To tension a rubber track, its idler fork slides in the frame on this bar, which starts at the fork's rear plate, the datum here. The idler's axle lies 136 mm outside that plate; a fixed tube with a 52.3 mm square bore begins 70 mm inward of it and is 180 mm long, and an M20 adjusting stud with a 10 mm lock nut enters the bar's far end, towards a fixed lug 308 mm from the datum. The fork moves 10 mm outward and 70 mm inward from this position, and the axle brings 14 kN along the bar and 4.6 kN down, in mud and water, on 400 bars a year.

Stock 50.8 mm square bar in S355 leaves 1.5 mm of total play in the tube, enough to slide with some dirt in it.

With the fork fully out, the axle is 216 mm from the tube's mouth. The bending moment is 4.6 kN × 0.216 m = 1.0 kN m; on 21.9 cm³ that is about 45 MPa. Strength alone would allow a hollow section, but a solid bar can be tapped directly for the stud and needs no welded end piece.

The length follows from both ends of travel. Fully in, the bar and its lock nut must stop short of the lug, which allows a bar of 228 mm. I take 225 mm, and 145 mm then remains inside the tube with the fork fully out.

The M20 thread is 30 mm deep. Sawing and tapping are the only operations before welding.

The model, in CadQuery:

```python
"""Slide bar."""

import cadquery as cq

PITCH = {6: 1, 8: 1.25, 10: 1.5, 12: 1.75, 16: 2, 20: 2.5}
SLIDE_BAR = 50.8
SLIDE_LONG = 225
STUD_IN = 26


def tap(body, size, depth):
    """Blind threads, drilled three pitches deeper."""
    core = round(size - PITCH[size] + 0.01, 1)
    return body.cboreHole(core, size, depth, depth + 3 * PITCH[size])


bar = (
    cq.Workplane("XY")
    .rect(SLIDE_BAR, SLIDE_BAR)
    .extrude(SLIDE_LONG)
    .edges("|Z")
    .fillet(3)
)
result = tap(bar.faces(">Z").workplane(origin=(0, 0, SLIDE_LONG)), 20, STUD_IN + 4)
```
